- Closes the front of a vehicle's welded tub and carries bumper and tow lugs. 200 a year.
- Datum: front edge of the 6 mm floor, upper face, on the centre line; (forward, up) in mm.
- Side walls, 720 over their outsides, end on a line from (70, 0) to (184, 314), then go straight up. The deck needs a top edge at (184, 531).
- Whatever stands ahead of the walls is closed by separate corner plates, which come in to 290 from the centre.
- Up the slope from (70, 0): tow lugs at 32, ±250; bumper feet at 40, ±315; 32 mm bumper struts at 350, ±234.
- Wear plate on the slope: M6 screws at 108 and 315 (0, ±100, ±200, ±338) and at 212 (±338).
- Camera cable: M16 x 1.5 gland on the centre line, 489 up.
- 13.6 kN pull on a lug; a cross brace lands behind it. Stones and mud.

The bumper struts settle the shape. They stand 350 mm up the slope, but the walls turn upright at 334 mm. So I let the sloping face run straight on to 457 mm, well past the struts, and only then lean it back to the deck's edge. That makes one sheet with two bends, about 70° at the heel and 42° at the crease.

It is 6 mm S355, laser-cut and bent to an inner radius of 8 mm. That thickness butts flush with the floor and gives the M6 screws one diameter of thread. The short flange at the bottom moves the floor seam away from the heel, where the tow lugs pull.

Full width is 720 mm, to cover the wall ends. At the crease two notches narrow it to 580 mm for the corner plates. The 16 screw holes and the gland hole are tapped, and the cut edges are broken by 0.3 mm.

CAD program (OpenSCAD, mm):

```openscad
// Nose plate. x points forward and z up; the brief's datum lies at x = 920, y = 0, z = 206.

$fn = 96;
eps = 0.01;

PLATE = 6;
PLATE_R = 8;
TUB_HALF = 360;
BELLY_Z = 200;
FLOOR_Z = BELLY_Z + PLATE;
FLOOR_END = 920;
TUB_END = 1104;
KNEE_Z = 520;
RAKE = 20;
HEEL_X = TUB_END - (KNEE_Z - FLOOR_Z) * tan(RAKE);
CREASE_Z = 635;
CREASE_HALF = 290;
CREASE_FLAT = 6;
CREASE_X = TUB_END + (CREASE_Z - KNEE_Z) * tan(RAKE);
PORT_D = 16;
DECK_Z = 740;
SKIN = 3;
EDGE_BREAK = 0.3;  // brushed on panels that are too large to tumble
FRAME_Z = DECK_Z - SKIN;
NOSE_PORT_V = 65;
SKID_SCREWS = concat(
    [for (x = [108, 315], y = [0, -100, 100, -200, 200, -338, 338]) [x, y]],
    [for (y = [-338, 338]) [212, y]]
);
BROW_LEAN = atan2(CREASE_X - TUB_END, FRAME_Z - CREASE_Z);

knee = (KNEE_Z - FLOOR_Z) / cos(RAKE);
crease = (CREASE_Z - FLOOR_Z) / cos(RAKE);
brow = (FRAME_Z - CREASE_Z) / cos(BROW_LEAN);

// Bend angles, and the distance from each fold line to the start of its bend
heel_bend = 90 - RAKE;
crease_bend = RAKE + BROW_LEAN;
heel_set = PLATE_R * tan(heel_bend / 2);
crease_set = PLATE_R * tan(crease_bend / 2);

// Half widths where the slanted edges, carried on past the waist, reach the crease bend
taper = TUB_HALF - CREASE_HALF;
slope_tip = CREASE_HALF - (CREASE_FLAT - crease_set) * taper / (crease - CREASE_FLAT - knee);
brow_tip = CREASE_HALF - (CREASE_FLAT - crease_set) * taper / (brow - CREASE_FLAT);

// In each frame x runs up the sheet from a fold, and z = 0 is the inner face with the metal above it.
module on_floor() {
    translate([HEEL_X, 0, FLOOR_Z]) rotate([180, 0, 0]) children();
}

// inner face of a raked plate
module on_slope() {
    translate([HEEL_X, 0, FLOOR_Z]) rotate([180, RAKE - 90, 0]) children();
}

// the nose above its crease
module on_brow() {
    translate([CREASE_X, 0, CREASE_Z]) rotate([180, -90 - BROW_LEAN, 0]) children();
}

module outline(stations) {
    polygon(concat(
        [for (s = stations) [s[0], -s[1]]],
        [for (i = [len(stations) - 1 : -1 : 0]) [stations[i][0], stations[i][1]]]
    ));
}

// Flat convex sheet through [x, half width] stations, with all its edges broken
module panel(stations) {
    hull() {
        translate([0, 0, EDGE_BREAK])
            linear_extrude(PLATE - 2 * EDGE_BREAK) outline(stations);
        linear_extrude(PLATE) offset(delta = -EDGE_BREAK) outline(stations);
    }
}

// Flat strip with only its two long edges broken
module strip(from, to, half) {
    hull() {
        translate([from, -half, EDGE_BREAK])
            cube([to - from, 2 * half, PLATE - 2 * EDGE_BREAK]);
        translate([from, -half + EDGE_BREAK, 0])
            cube([to - from, 2 * (half - EDGE_BREAK), PLATE]);
    }
}

// Bend that starts at x and turns towards the inner face
module bend(x, half, angle) {
    translate([x, 0, -PLATE_R])
        rotate([0, -90, -90])
            rotate_extrude(angle = angle)
                translate([PLATE_R, 0])
                    hull() {
                        translate([EDGE_BREAK, -half])
                            square([PLATE - 2 * EDGE_BREAK, 2 * half]);
                        translate([0, -half + EDGE_BREAK])
                            square([PLATE, 2 * (half - EDGE_BREAK)]);
                    }
}

module holes(points, diameter) {
    for (p = points)
        translate([p[0], p[1], -eps])
            cylinder(d = diameter, h = PLATE + 2 * eps);
}

difference() {
    union() {
        on_floor() {
            panel([[FLOOR_END - HEEL_X, TUB_HALF], [-heel_set, TUB_HALF]]);
            strip(-heel_set - 20, -heel_set + eps, TUB_HALF);
            bend(-heel_set, TUB_HALF, heel_bend);
        }
        // the corner plates close the notches on both sides of the waist
        on_slope() {
            panel([[heel_set, TUB_HALF], [knee, TUB_HALF], [crease - crease_set, slope_tip]]);
            strip(heel_set - eps, knee / 2, TUB_HALF);
            strip(knee, crease - crease_set + eps, CREASE_HALF);
            bend(crease - crease_set, CREASE_HALF, crease_bend);
        }
        on_brow() {
            panel([[crease_set, brow_tip], [brow, TUB_HALF]]);
            strip(crease_set - eps, brow / 2, CREASE_HALF);
        }
    }
    on_brow() holes([[NOSE_PORT_V, 0]], PORT_D);
    on_slope() holes(SKID_SCREWS, 6);
}
```
